Design the winding for one tooth of a motor stator; 24,000 of this hand, wound anticlockwise as seen from the tooth's tip, are needed a year. The tooth is 1.5 mm wide over its coating and the core 15 mm high. At both ends the wire runs over half-round supports of 0.75 mm radius, centred 0.2 beyond the core. From the motor's axis, the wire may lie between radii 12.1 and 16.7 mm, and the next tooth stands 15° away with an equal coil. Eight coils in series must give 0.14 V s/rad in a motor of 13 pole pairs, with 35 µWb peak in each tooth; their voltages add up to 96 % of the plain sum. They carry 1.19 A peak continuously, and both wire ends must leave at the rear.

The voltage sets the turns: 0.14/(13 × 8 × 0.96 × 35 µWb) = 40. Enamelled copper of 0.23 mm, 0.25 over the enamel, fills the space in three layers of 14, 13 and 13 turns. The wire is formed turn by turn round the tooth.

The first layer starts at the root and runs outward, the second comes back and the third runs out again. The slot narrows toward the root, so the outer layers begin 0.3 mm farther out than the first, which leaves about 0.2 mm to the next coil. Whole turns bring both ends out at the rear. A mean turn of 38 mm gives 1.52 m and 0.0172 × 1.52/0.0416 = 0.63 Ω, so the coil loses 0.63 × 1.19²/2 = 0.45 W at 20 °C, and about 0.6 W at 100 °C, where copper resists 1.31 times as much. Wire 0.3 mm thick would run cooler, but three layers of it would close that gap.

The part in build123d (millimetres):

```python
"""Coil. Forty turns in three layers round one tooth, which points along x; both ends of the wire point to the rear, which is at -z.
x = 0 lies 12.35 from the motor's axis, and z = 0 at half the core's height."""

from build123d import *

SHEETS = 75
SHEET_T = 0.2
STACK_L = SHEETS * SHEET_T
TOOTH_W = 1.3
SLOT_COAT = 0.1  # epoxy on the flanks of the teeth
INSULATOR_RISE = 0.2
SPOKE_W = TOOTH_W + 2 * SLOT_COAT
WIRE_D = 0.25
WIRE_PITCH = 0.31
LAYER_STEP = 0.28
LAYER_TURNS = (14, 13, 13)
LAYER_Y = [(SPOKE_W + WIRE_D) / 2 + k * LAYER_STEP for k in range(len(LAYER_TURNS))]
COIL_STRAIGHT = STACK_L + 2 * INSULATOR_RISE
LAYER_FROM = [sum((-1) ** k * (2 * turns - 1) for k, turns in enumerate(LAYER_TURNS[:layer])) for layer in range(len(LAYER_TURNS))]  # in half pitches
COIL_LEGS = [((LAYER_FROM[layer] + (-1) ** layer * k) * WIRE_PITCH / 2, (-1) ** k * LAYER_Y[layer]) for layer, turns in enumerate(LAYER_TURNS) for k in range(2 * turns)]


def coil_legs(hand):
    return [(along, hand * beside) for along, beside in COIL_LEGS]


hand = 1

legs = coil_legs(hand)
with BuildPart() as coil:
    with BuildLine() as wire:
        for k, (leg, following) in enumerate(zip(legs, legs[1:] + [None])):
            up = (-1) ** k * COIL_STRAIGHT / 2
            Line((*leg, -up), (*leg, up))
            if following:
                TangentArc((*leg, up), (*following, up), tangent=(0, 0, up))
    with BuildSketch(Plane.XY.offset(-COIL_STRAIGHT / 2)), Locations(legs[0]):
        Circle(WIRE_D / 2)
    sweep(path=wire.wire())

result = coil.part
```
